- Covers the gap and the screws of a robot arm's joint against drips, and comes off by hand for service.
- Datum: the joint's axis and the middle plane of the gap.
- Two shells meet there, both 83 mm across, with 1 mm between them. They turn against each other at 36°/s. The ring must travel with the outer shell and not rub on the inner one.
- Each shell has four M3 screws, 6 mm from the middle plane, at 45°, 135°, 225° and 315°. Their heads lie 0.2 mm under the skin, with hexagon sockets 2 mm across and 1.2 mm deep.
- Room: 12 mm to each side of the plane, and out to 103 mm across.
- The joint may stand at any angle, so the ring must not slide off under its own weight.
- 15 a year, for work near 0 °C.

A closed ring could not be fitted once the arm is built, so this one is slit. It is spread by hand and springs shut. PA12, powder printed, takes that: opened far enough to pass an 83 mm shell, it strains by about 1.3 % at the lips' inner edges if it bends evenly.

The band is 1.5 mm thick, 89 mm across and 23 mm wide, which covers both rows of screws. Two inner lips are 0.12 mm smaller in radius than the outer shell and grip it. The third lip is printed 0.4 mm clear of the inner shell, stands about 0.5 mm clear once the grip has opened the ring, and leaves only a narrow way for drips there. The slit is a wider one: the grip opens it from 0.6 to about 1.35 mm, right across the gap, so the ring alone does not keep out a drip that lands on it. A strip of waterproof tape 10 mm wide, of a kind that holds at 0 °C, therefore goes over the slit, across the band's whole width, each time the ring is fitted; it peels off for service. On the outer shell's side it is also folded down over the band's end, 3 mm to the shell, or water that runs down that shell gets into the slit there.

Grip alone may not hold the ring when the joint's axis stands upright. Four tapered pegs therefore reach about 0.8 mm into the key sockets of the outer shell's screws. They are 1.5 mm at the tip and about 1.8 mm at the socket's mouth, to find their way in as the ring is turned. The grip opens the ring and carries them away from the slit: printed at the screws' own angles, the two beside the slit end up about 0.27 mm off their sockets' middles and catch on the rims. The pegs are therefore printed at 44.6°, 134.9°, 225.1° and 315.4° from the slit; on the shell they then meet the screws. The shells need no extra feature.

CAD program (CadQuery, mm):

```python
"""Large ring."""

import cadquery as cq

RING_WALL, RING_LIP, RING_SLIT, RING_GRIP = 1.5, 1.5, 0.6, 0.12
RING_PEG_TIP, RING_PEG_ROOT, RING_PEG_IN = 1.5, 2.6, 1.1   # a ring's pegs reach so far under the shell's skin, less the grip, into the seat screws' key sockets
SEAT_SCREW_Z, SEAT_SCREW_ANGLES = 6, (45, 135, 225, 315)
SHELL, RING_W = 83, 23

r, w = SHELL / 2, RING_W / 2
inside, outside = r + RING_LIP, r + RING_LIP + RING_WALL

ring = (
    cq.Workplane("XZ")
    .polyline([
        (r + 0.4, -w), (outside - 0.6, -w), (outside, 0.6 - w), (outside, w - 0.6), (outside - 0.6, w),
        (r - RING_GRIP, w), (r - RING_GRIP, w - 1.5), (inside, w - 1.5),
        (inside, 2.5), (r - RING_GRIP, 2.5), (r - RING_GRIP, 1), (inside, 1),
        (inside, 1.5 - w), (r + 0.4, 1.5 - w),
    ])
    .close()
    .revolve(360, (0, 0), (0, 1))
)

# The shell opens the ring and carries its pegs away from the slit, so they are printed nearer to it than the screws are
peg = cq.Workplane(obj=cq.Solid.makeCone(
    RING_PEG_TIP / 2, RING_PEG_ROOT / 2, RING_PEG_IN + RING_LIP + 0.2,
    cq.Vector(r - RING_PEG_IN, 0, SEAT_SCREW_Z), cq.Vector(1, 0, 0),
))
for a in SEAT_SCREW_ANGLES:
    ring = ring.union(peg.rotate((0, 0, 0), (0, 0, 1), a + (a - 180) * RING_GRIP / (inside + RING_WALL / 2)))

slit = cq.Workplane("XY").box(outside + 1, RING_SLIT, 2 * w, centered=(False, True, True))
ring = ring.cut(slit)   # tape goes over the slit once the ring is on

result = ring
```
